Three of the pivots in a toggle clamp's linkage each need a permanent fastener through a hardened tube.

- The stack: a 2.5 mm plate, a tube 13.6 mm long, and another 2.5 mm plate. Plates and tube all have 5 mm bores.
- The fastener must clamp the tube firmly between the plates, so that other parts turn on the tube and never on the fastener.
- It goes in from one side and is closed from the other on an assembly press.
- Load: at the most heavily loaded pivot 7.6 kN across the axis, carried into the two outer plates.
- It mustn't work loose in 200,000 strokes.
- Oil and coolant mist.
- Three per clamp, 150,000 a year.

A screw and nut would do, but could loosen and cost more to fit. A solid rivet needs one closing operation and stays tight.

Strength and closing pull against each other. The shank is 4.85 mm in diameter, so it enters the 5 mm bores. In double shear it carries 7,600 / (2 × 18.5 mm²) = 205 MPa. I choose the boron heading steel 23MnB4 but leave it annealed and drawn, not hardened, so that the second head can be spun over cold. The hard tube takes all the wear.

The first head is upset in the header and the tail stays straight until assembly. As it is spun, it swells to 5 mm and fills the hole in its plate. Both finished heads are 8 mm across and 1.3 mm high, and grip 18.6 mm between them. The rivets are nickel plated before they are set.

The part in CadQuery (millimetres):

```python
"""Pivot rivet. The tail swells in its hole as the second head is spun on."""

import cadquery as cq

STRIP = 2.5
ARM_GAP = 8.2
SIDE_PLAY = 0.2
ARM_HALF = ARM_GAP / 2 + STRIP
INNER = ARM_HALF + SIDE_PLAY
OUTER = INNER + STRIP
RIVET_D = 5
PIN_PLAY = 0.15
HEAD_D, HEAD_H = 8, 1.3


def rivet_shank():
    r = (RIVET_D - PIN_PLAY) / 2
    return [(r, -INNER), (r, OUTER), (HEAD_D / 2, OUTER), (HEAD_D / 2, OUTER + HEAD_H), (0, OUTER + HEAD_H)]


corners = [(0, -OUTER - HEAD_H), (HEAD_D / 2, -OUTER - HEAD_H), (HEAD_D / 2, -OUTER), (RIVET_D / 2, -OUTER), (RIVET_D / 2, -INNER), *rivet_shank()]

result = (
    cq.Workplane("XZ")
    .polyline(corners)
    .close()
    .revolve(360, (0, 0, 0), (0, 1, 0))
    .faces("<Z or >Z")
    .edges()
    .fillet(0.4)
)
```
